We need 600 a year of a half disc for a cold trap, in which salt settles on cooled, perforated plates 10 mm apart.

Origin at the disc's centre, x to the right, y along the split. Your half covers the left and lies on the right half, a flat 0.8 mm sheet that reaches x = −4 within y = ±66 and starts at x = 4 beyond that. It has M3 threads at (0, ±55). The rims must also stay together.

The joined disc is lowered over a closed water loop of 6.35 mm tube, one leg of which stands at (−30, 0). A clamp's M3 screws pass at (−30, ±7) and need 0.5 mm of shift. Rods of 4 mm pass at (−30, ±36). A ring of 150 mm bore goes over everything.

The disc below has ten 20 mm holes on a 120 mm circle, the first 18° from x, and four at (±14, ±19). Gas should not run straight through both. The whole disc should open at least three times the 1134 mm² outlet.

Gas: up to 150 °C, about 1 mbar, with ammonia and hydrogen chloride.

The hole pattern comes from the disc below. Ten 20 mm holes on the same 120 mm circle, turned 18° from its own, overlap them in plan only by slivers. Three more lie on the split, at y = 0 and ±30. The whole disc opens 13 × 314 = 4080 mm², 3.6 times the outlet. This half carries five full holes and three half ones.

It is 0.8 mm 304 sheet, turret punched with stock tools, since 600 a year doesn't pay for a die.

At each end of the split a rim tab steps down 1.7 mm and hooks 5.5 mm under the right half, with 0.1 mm of play. This holds the rims together outside the screws. A small relief beside each tab lets it bend without tearing the sheet. Between the tabs the sheet runs 4 mm past the centre and makes an 8 mm lap, with 3.4 mm holes for the M3 screws.

A 7 mm slot from the tube to the split lets the loop through. The clamp's holes are 4 mm, for its shift. At 148 mm across, the disc clears the ring by 1 mm a side.

The part in FreeCAD (millimetres):

```python
"""Disc A left."""

import FreeCAD as App
import Part
from FreeCAD import Vector
import math

LOOP_X = 30
SHEET_T, DISC_D, DISC_PITCH = 0.8, 148, 10
PORT_D, PORT_CIRCLE, PORTS = 20, 120, 10
LAP = 4
TUBE_SLOT = 7
TAB_Y, TAB_END, TAB_RELIEF, JOGGLE_ANGLE, JOGGLE = 68.5, 9.5, 2.5, 45, 1.7
COVER_SCREW_Y = 7
FLOAT_HOLE = 4
PAN_HOLE = 3.4
ROD_X, ROD_Y, ROD_HOLE = 30, 36, 4.5
RODS = [(-ROD_X, -ROD_Y), (-ROD_X, ROD_Y)]
COVER_SCREWS = [(-LOOP_X, -COVER_SCREW_Y), (-LOOP_X, COVER_SCREW_Y)]


def polar(diameter, angle):
    return diameter / 2 * math.cos(math.radians(angle)), diameter / 2 * math.sin(math.radians(angle))


def port_ring(start):
    return [polar(PORT_CIRCLE, start + k * 360 / PORTS) for k in range(PORTS)]


DISC_PORTS = port_ring(0) + [(0, -30), (0, 30), (0, 0)]
LAP_SCREWS = [(0, -55), (0, 55)]


def cylinder(diameter, x, y):
    """An upright cylinder that reaches through the whole disc."""
    return Part.makeCylinder(diameter / 2, DISC_PITCH, Vector(x, y, -DISC_PITCH / 2))


def joggled_tab(y):
    """A rim tab from y to y + TAB_END; the inside radius of its bends is one thickness."""
    start = 1.5 * SHEET_T * math.tan(math.radians(JOGGLE_ANGLE / 2))
    end, level = start + JOGGLE / math.tan(math.radians(JOGGLE_ANGLE)), 1.5 * SHEET_T
    inside, outside = SHEET_T, 2 * SHEET_T
    first = Vector(0, y, level - 1.5 * SHEET_T)
    second = Vector(end + start, y, level - JOGGLE + 1.5 * SHEET_T)

    def bend(centre, radius, angle, turn):
        points = []
        for a in (angle, angle + turn / 2, angle + turn):
            x, z = polar(2 * radius, a)
            points.append(centre + Vector(x, 0, z))
        return points

    # Corners are single points, bends are three points on an arc
    outline = [
        [Vector(-SHEET_T, y, level + SHEET_T / 2)],
        bend(first, outside, 90, -JOGGLE_ANGLE),
        bend(second, inside, 270 - JOGGLE_ANGLE, JOGGLE_ANGLE),
        [Vector(TAB_END, y, level - JOGGLE + SHEET_T / 2)],
        [Vector(TAB_END, y, level - JOGGLE - SHEET_T / 2)],
        bend(second, outside, 270, -JOGGLE_ANGLE),
        bend(first, inside, 90 - JOGGLE_ANGLE, JOGGLE_ANGLE),
        [Vector(-SHEET_T, y, level - SHEET_T / 2)],
    ]
    edges = []
    for points, following in zip(outline, outline[1:] + outline[:1]):
        if len(points) == 3:
            edges.append(Part.Arc(*points).toShape())
        edges.append(Part.LineSegment(points[-1], following[0]).toShape())
    return Part.Face(Part.Wire(edges)).extrude(Vector(0, TAB_END, 0))


def upper_half(lap):
    """A half plate on -x, one thickness up. Its two rim tabs are joggled to pass under the other half."""
    lap_y = TAB_Y - TAB_RELIEF
    plate = Part.makeBox(DISC_D, DISC_D + 2, SHEET_T, Vector(-DISC_D, -DISC_D / 2 - 1, SHEET_T))
    plate = plate.fuse(Part.makeBox(lap, 2 * lap_y, SHEET_T, Vector(0, -lap_y, SHEET_T)))
    for y in (-TAB_Y, lap_y):
        plate = plate.cut(Part.makeBox(SHEET_T, TAB_RELIEF, SHEET_T, Vector(-SHEET_T, y, SHEET_T)))
    half = plate.multiFuse([joggled_tab(-TAB_Y - TAB_END), joggled_tab(TAB_Y)]).removeSplitter()
    return half.common(cylinder(DISC_D, 0, 0))


# The tube slot runs from its round end into the middle port
holes = [
    Part.makeBox(LOOP_X, TUBE_SLOT, DISC_PITCH, Vector(-LOOP_X, -TUBE_SLOT / 2, -DISC_PITCH / 2)),
    cylinder(TUBE_SLOT, -LOOP_X, 0),
]
for diameter, places in [(PORT_D, DISC_PORTS), (ROD_HOLE, RODS), (FLOAT_HOLE, COVER_SCREWS), (PAN_HOLE, LAP_SCREWS)]:
    holes += [cylinder(diameter, x, y) for x, y in places]

half = upper_half(LAP)
for hole in holes:
    half = half.cut(hole)

result = half.removeSplitter()
Part.show(result)
```
